Handle of a 400 V plug, between contact insert and cable gland. Depths in mm from the front face; angles clockwise from the top, seen from the rear.
- Insert: spigot 56.4 across, 10.5 long; three lugs to radius 29.8 at depths 5.1–9. Home at 3–21°, 94–125° and 233–247°; entered 40° clockwise.
- Its spring pawl, 4 wide at depths 5.2–9.2, needs a stop at 294°.
- Its O-ring, at 13.4, needs a 48.6 bore; terminals reach 24.5, earth's 30.5 at radius 19.
- Seal flange 28.8 × 2.5, from 51.5, squeezed by 0.4; behind it a gripper ring 29.6 × 4.5 with six 3.2 slots, kept from turning.
- Gland nut: thread 37 × 2; its 24 inner teeth, radius 16.7–17.3, start at 77.5 slack and 70.5 tight, and must click.
- Socket lid's catch: radius 38, rear edge at 50.5, 7 wide at most.
- 150 N pull by gloved fingers; 4 N m.
- 500,000 yearly.

The part insulates, takes knocks and carries every pull, so it is moulded in flame-retardant PA6 with walls of about 2.5 mm.

The collar's bore is 56.8 mm, 0.2 mm clear of the spigot all round. Grooves let the lugs and pawl in; windows at depths 5 to 9.5 mm catch them after the turn, and the window ends stop it. About 30 mm² of lug bears on the rim: 150 / 30 = 5 MPa.

Behind the collar the body narrows to a finger scoop. A rib 4.2 mm above the waist takes the pull and runs up into the lid's catch, which is 6 mm wide on a 2 mm web.

In the neck, a pocket 2.1 mm deep squeezes the 2.5 mm seal flange, and six ribs key the gripper ring. Two spring pawls on the neck's end reach 78.5 mm, so they meet the nut's teeth even when it is slack.

Two side halves form the outside, a slide the top windows, and end cores the inside.

The part in build123d (millimetres):

```python
"""Housing."""

from functools import cache
from math import cos, radians, sin, tan
from build123d import *

DRAFT = 0.6
SLOPE = tan(radians(DRAFT))
PLAY = 0.2
WALL = 2.5
MARK = 0.2  # height of the moulded alignment arrows
JOINT_AT = 38.5
SPIGOT_R = 28.2
SPIGOT_END = 49
TWIST = 40
WINDOW_AT, WINDOW_END = 5, 9.5
SIDE_WINDOW = (-18, 0.5)  # z
TOP_WINDOW = (1.5, 11.5)  # y, on each side of the bar
FAR_WINDOW, LATCH_WINDOW = (-18, -10.5), (3, 11.5)  # z
LUG_R = 29.8
LUG_END = 9
GROOVES, GROOVE_L = [(21, 62), (126, 168), (-114, -71), (-38, -26)], LUG_END + 2 * PLAY  # ways in for lugs and latch
RIM_R, RIM_L = 32.5, 2
COLLAR_R, COLLAR_L, COLLAR_IN_R = 31.4, 12, SPIGOT_R + PLAY
BARREL_R = 26.8
SCOOP_AT, SCOOP_ANGLE, SCOOP_BLEND = 26.5, 41, 25
WAIST_R, NECK_R = 17.5, 17.1
SPINE_W, SPINE_LEAN = 12, 8
RIB_R, RIB_AT, RIB_T, RIB_LEAVES = 21.7, 45.5, 2.2, 48
FIN_R, FIN_W, FIN_WEB, FIN_FOOT, FIN_END = 38, 6, 2, 26.5, 50.5  # catch for the socket's lid, IEC 60309-2
THREAD_D = 37
THREAD_AT = 61.5
NECK_END = 70.5
NECK_IN_R, POCKET_R, LEDGE_R, LEDGE_AT = 15, 14, 11, 51.5
PAWLS, PAWL_R, PAWL_W, PAWL_END, NOSE_R, NOSE_L = (90, -90), 16.3, 7, 78.5, 17.2, 3  # they click in the nut's teeth
TOOTH_R = 16.7
TOOTH_RAMP, TOOTH_BACK = 25, 45  # flanks of teeth and pawls: easy to tighten, stiff to undo
SEAL_T = 2.5
SEAL_SQUEEZE = 0.4
GRIPPER_AT = LEDGE_AT + SEAL_T - SEAL_SQUEEZE
RING_L = 4.5
RING_KEY_W = 3
FINGERS = 6
FINGER_R = 13.6
JAW_AT = 29.5
FINGER_ROOT_R = FINGER_R + SLOPE * (JAW_AT - RING_L)


def polar(r, angle):
    """(y, z) of a point round the axis."""
    return -r * sin(radians(angle)), r * cos(radians(angle))


def off_axis(point):
    return Vector(0, point.Y, point.Z).length


def outline(*corners, plane=Plane.XZ):
    """A closed sketch through corners (u, v) or (u, v, radius)."""
    with BuildSketch(plane) as sketch:
        Polygon(*[corner[:2] for corner in corners], align=None)
        for u, v, *radius in corners:
            if radius:
                fillet(sketch.vertices().sort_by_distance((u, v))[0], *radius)
    return sketch.sketch


def sector(front, back, inner, outer, start=0, end=360):
    """Part of a ring about the axis, between two depths and two angles."""
    with BuildPart() as ring:
        face = outline((-front, inner), (-front, outer), (-back, outer), (-back, inner))
        revolve(face.rotate(Axis.X, start), Axis.X, end - start)
    return ring.part


def mark(radius, angle, *corners, line=0):
    """A raised figure that follows a round wall; with a line's width, only its outline."""
    figure = outline(*corners, plane=Plane.XY)
    with BuildPart() as part:
        extrude(figure - offset(figure, -line, mode=Mode.PRIVATE) if line else figure, radius + 1)
        add(sector(0, 40, radius - 1, radius + MARK), mode=Mode.INTERSECT)
    return part.part.rotate(Axis.X, angle)


def grip(inset, end):
    """Barrel, scoop, waist and the spine under the fin; inset by the wall, it is the room inside."""
    rise, lean = tan(radians(SCOOP_ANGLE)), tan(radians(SPINE_LEAN))
    scoop, half = -SCOOP_AT + inset / sin(radians(SCOOP_ANGLE)), SPINE_W / 2 - inset
    cone = outline((10, 0), (10, -BARREL_R - (10 - scoop) * rise), (scoop - BARREL_R / rise, 0))
    side = [(half + lean * (BARREL_R - z), z) for z in (0, 40)]

    def bar(radius, at):
        return outline((-COLLAR_L, 0), *[(-x, inset - radius - SLOPE * (at - x)) for x in (COLLAR_L, end)], (-end, 0))

    def creases(radius):
        return [e for e in part.edges() if -end + 1 < e.center().X < 1 - SCOOP_AT
                and all(abs(off_axis(e @ t) - radius + inset) < 0.5 for t in (0, 0.5, 1))]

    with BuildPart() as part:
        revolve(cone, Axis.X)
        extrude(outline(*side, *[(-y, z) for y, z in side[::-1]], plane=Plane.YZ.offset(-75)), 70, taper=-DRAFT)
        with Locations((0, 0, 20)):
            Box(200, 200, 36, mode=Mode.INTERSECT)
        fillet([e for e in part.edges().filter_by(GeomType.BSPLINE) if 5 < e.center().Z < 35], SCOOP_BLEND + inset)
        add(split(revolve(cone, Axis.X, mode=Mode.PRIVATE), Plane.XY.offset(2), Keep.BOTTOM, mode=Mode.PRIVATE))
        revolve(bar(BARREL_R, COLLAR_L), Axis.X, mode=Mode.INTERSECT)
        revolve(bar(WAIST_R, RIB_AT), Axis.X)
        if not inset:
            fillet(creases(BARREL_R), 3)
            fillet(creases(WAIST_R), 1.5)
    return part.part


def fin():
    """The finger rib, which runs up into the fin: an arch on a middle web."""
    back, crown, foot = -RIB_AT - RIB_T, -RIB_AT + 1, BARREL_R - 2
    with BuildSketch() as side:
        with BuildLine():
            Polyline((back, 29), (back, -RIB_R - 1), (-RIB_AT, -RIB_R - 1), (-RIB_AT, 29))
            TangentArc((-RIB_AT, 29), (back, FIN_R - 2), tangent=(0, 1))
            Line((back, FIN_R - 2), (crown, FIN_R - 2))
            TangentArc((crown, FIN_R - 2), (-FIN_FOOT - 3.5, foot), tangent=(1, 0))
            Line((-FIN_FOOT - 3.5, foot), (-FIN_FOOT, foot))
            TangentArc((crown, FIN_R), (-FIN_FOOT, foot), tangent=(1, 0))
            Polyline((crown, FIN_R), (-FIN_END, FIN_R), (-FIN_END, FIN_R - 2))
            TangentArc((back, 29), (-FIN_END, FIN_R - 2), tangent=(0, 1))
        make_face()
    y, z = polar(RIB_R, -RIB_LEAVES)
    waist = z + (y - FIN_W / 2) * tan(radians(RIB_LEAVES))
    with BuildSketch(Plane.YZ) as drop:
        with BuildLine():
            FilletPolyline((y, z), (FIN_W / 2, waist), (FIN_W / 2, FIN_R + 1), radius=16)
            mirror(about=Plane.YZ)
            Line((-FIN_W / 2, FIN_R + 1), (FIN_W / 2, FIN_R + 1))
            ThreePointArc((y, z), (0, -RIB_R), (-y, z))
        make_face()
    with BuildPart() as part:
        add(extrude(side.sketch, RIB_R + 1, taper=DRAFT, mode=Mode.PRIVATE), rotation=(90, 0, 0))
        mirror(about=Plane.XZ)
        extrude(drop.sketch, -FIN_END - 1, mode=Mode.INTERSECT)
        rim = [face for face in part.faces() if abs(face.normal_at().Y) > 0.5 or face.center().Z < 0]
        fillet([edge for edge in part.edges() if sum(edge in face.edges() for face in rim) == 1 and edge.center().Z != foot], 0.6)
        with BuildSketch(Plane.XZ):
            with BuildLine():
                TangentArc((crown, FIN_R - 1), (-FIN_FOOT - 2, foot), tangent=(1, 0))
                Polyline((-FIN_FOOT - 2, foot), (back + 1, foot), (back + 1, 32), (back - 1, FIN_R - 1), (crown, FIN_R - 1))
            make_face()
        extrude(amount=FIN_WEB / 2, both=True)
    return part.part


def window(plane, ends, corner=0.8):
    """A window through the collar, square to the plane and between two ends."""
    with BuildPart() as part:
        with BuildSketch(plane.offset(20)), Locations((-(WINDOW_AT + WINDOW_END) / 2, sum(ends) / 2)):
            RectangleRounded(WINDOW_END - WINDOW_AT, abs(ends[1] - ends[0]), corner)
        extrude(amount=15, taper=-DRAFT)
    return part.part


def collar_room():
    """The bore for the spigot, with the grooves by which lugs and latch go in."""
    shoulder, bore = SPIGOT_END - JOINT_AT + PLAY, BARREL_R - WALL
    with BuildPart() as room:
        revolve(outline((0, 0), (0, COLLAR_IN_R + SLOPE * shoulder), (-shoulder, COLLAR_IN_R), (-shoulder, bore + 0.7),
                        (-COLLAR_L, bore), (-COLLAR_L, 0)), Axis.X)
        groove = outline((0, bore), (0, LUG_R + PLAY + SLOPE * GROOVE_L), (-GROOVE_L, LUG_R + PLAY), (-GROOVE_L, bore))
        for start, end in GROOVES:
            revolve(groove.rotate(Axis.X, start), Axis.X, end - start)
    return room.part


def tooth(at, tip, root):
    """The section of a ratchet tooth at the top, pointing from one radius to another."""
    high = root - tip
    with BuildSketch(Plane.YZ.offset(-at)) as section:
        Polygon((0, tip), (-high / tan(radians(TOOTH_RAMP)), root), (high / tan(radians(TOOTH_BACK)), root), align=None)
    return section.sketch


def pawl():
    """A spring tongue on the neck's end, with a nose that the nut's teeth ride over."""
    inner, half = NECK_IN_R + SLOPE * (NECK_END - GRIPPER_AT), PAWL_W / 2
    with BuildPart() as nose:
        extrude(tooth(PAWL_END - NOSE_L, NOSE_R + 0.1, PAWL_R - 0.4), NOSE_L, dir=(-1, 0, 0))
        revolve(outline((NOSE_L - PAWL_END, 0), (NOSE_L - PAWL_END, NOSE_R - 0.2), (0.8 - PAWL_END, NOSE_R), (-PAWL_END, TOOTH_R - 0.2), (-PAWL_END, 0)),
                Axis.X, mode=Mode.INTERSECT)
    with BuildPart() as part:
        revolve(outline((-NECK_END, inner), (-NECK_END, PAWL_R), (-PAWL_END, PAWL_R - 0.1), (-PAWL_END, inner + 0.1)), Axis.X)
        extrude(outline((-NECK_END, half), (-PAWL_END, half - 0.5), (-PAWL_END, 0.5 - half), (-NECK_END, -half), plane=Plane.XY),
                NOSE_R, dir=(0, 0, 1), mode=Mode.INTERSECT)
        add(nose.part)
    return part.part


@cache
def make_housing():
    with BuildPart() as housing:
        add(grip(0, RIB_AT + 1))
        revolve(outline(  # neck and thread
            (-RIB_AT - 1, 0), (-RIB_AT - 1, WAIST_R - 0.1), (-THREAD_AT, NECK_R), (-THREAD_AT - 0.5, THREAD_D / 2),
            (0.6 - NECK_END, THREAD_D / 2), (-NECK_END, THREAD_D / 2 - 0.8), (-NECK_END, 0)), Axis.X)
        add(fin())
        fillet([edge for edge in housing.edges(Select.NEW) if edge.center().X > -RIB_AT - RIB_T / 2], 0.8)
        revolve(outline(  # collar
            (0, 0), (0, RIM_R, 0.5), (-RIM_L, RIM_R, 0.5), (-RIM_L - 0.8, COLLAR_R, 1), (-COLLAR_L, COLLAR_R - 0.2, 1.5),
            (-COLLAR_L - 1.2, BARREL_R + 0.8, 1.5), (-COLLAR_L - 2.8, BARREL_R - 0.2), (-COLLAR_L - 2.8, 0)), Axis.X)
        # The inside
        add(grip(WALL, RIB_AT - 0.5), mode=Mode.SUBTRACT)
        add(collar_room(), mode=Mode.SUBTRACT)
        revolve(outline(
            (1 - RIB_AT, 0), (1 - RIB_AT, WAIST_R - WALL + SLOPE), (2 - LEDGE_AT, WAIST_R - WALL - SLOPE * (LEDGE_AT - 2 - RIB_AT), 1),
            (2 - LEDGE_AT, LEDGE_R), (-LEDGE_AT, LEDGE_R), (-LEDGE_AT, POCKET_R),  # ledge and pocket for the cable seal
            (-GRIPPER_AT, POCKET_R), (-GRIPPER_AT, NECK_IN_R),  # shoulder for the gripper
            (-NECK_END, NECK_IN_R + SLOPE * (NECK_END - GRIPPER_AT)), (-NECK_END, 0)), Axis.X, mode=Mode.SUBTRACT)
        with BuildSketch(Plane.YZ.offset(-GRIPPER_AT)), PolarLocations(NECK_IN_R, FINGERS, 90):  # ribs that key the gripper
            Rectangle(2 * (NECK_IN_R - FINGER_ROOT_R - PLAY), RING_KEY_W)
        extrude(amount=-RING_L - 1, taper=DRAFT)
        add([pawl().rotate(Axis.X, angle) for angle in PAWLS])
        top = window(Plane.XY, TOP_WINDOW)
        add([window(Plane.XZ, SIDE_WINDOW), top, top.mirror(Plane.XZ), window(Plane.XZ, FAR_WINDOW).mirror(Plane.XZ)], mode=Mode.SUBTRACT)
        fillet([edge for edge in housing.edges(Select.NEW) if min(off_axis(edge @ t) for t in (0, 1)) > COLLAR_R - 0.3], 0.4)
        add(window(Plane.XZ, LATCH_WINDOW, 0.3).mirror(Plane.XZ), mode=Mode.SUBTRACT)
        add(mark(COLLAR_R - 0.1, TWIST / 2 + 7.5, (-WINDOW_END, -1.5), (-WINDOW_AT, -1.5), (-(WINDOW_AT + WINDOW_END) / 2, 2)))
    return housing.part


result = make_housing()
```
